In a small dry slip clutch this part passes the springs' force to the friction lining and takes half of the slipping torque to the clutch's hub.

1. Hub: 6.96 mm round with one flat 3 mm from its axis. The part turns with it and must slide freely as the lining wears.
2. Lining: phenolic, 14 mm outside, 7.2 mm bore, rubbing dry on one face.
3. Disc spring: 14 x 7.2 mm, pressing with 690 N near the rim of the other face.
4. Torque: 1.45 N m at breakaway.
5. Room: 14.5 mm bore, about 1.1 mm along the axis.

The yearly need is 1,200.

The flat is the hard spot. It is only 1.76 mm wide either side of its middle, and the plate's play on the hub shortens that lever to 1.32 mm, so 1.45 N m presses on its end with about 1,100 N. Soft steel would roll over there and the plate would stick on the hub. I use spring steel strip.

The part is a plain disc cut by laser, 14 mm across to back the whole lining, and 1 mm thick, which the axial room just allows. Both faces keep the strip's rolled surface, so the rubbing face needs no machining.

The hole is 7.2 mm with its flat 3.1 mm from the centre. That leaves 0.12 mm round the hub and 0.1 mm at the flat, enough to slide along as the lining wears.

The model, in CadQuery:

```python
"""Clutch plate."""

import cadquery as cq

CLUTCH_D = 14
CLUTCH_SLEEVE = (7, 3)
LINING_BORE = 7.2
KEYED_T = 1


def d_section(diameter, flat):
    """A round section with one flat on its -X side."""
    return (
        cq.Sketch()
        .circle(diameter / 2)
        .push([(-flat - diameter / 2, 0)])
        .rect(diameter, diameter, mode="s")
        .reset()
    )


bore = (
    cq.Workplane("XY")
    .placeSketch(d_section(LINING_BORE, CLUTCH_SLEEVE[1] + 0.1))
    .extrude(KEYED_T)
)

plate = cq.Workplane("XY").circle(CLUTCH_D / 2).extrude(KEYED_T).cut(bore)

result = plate
```
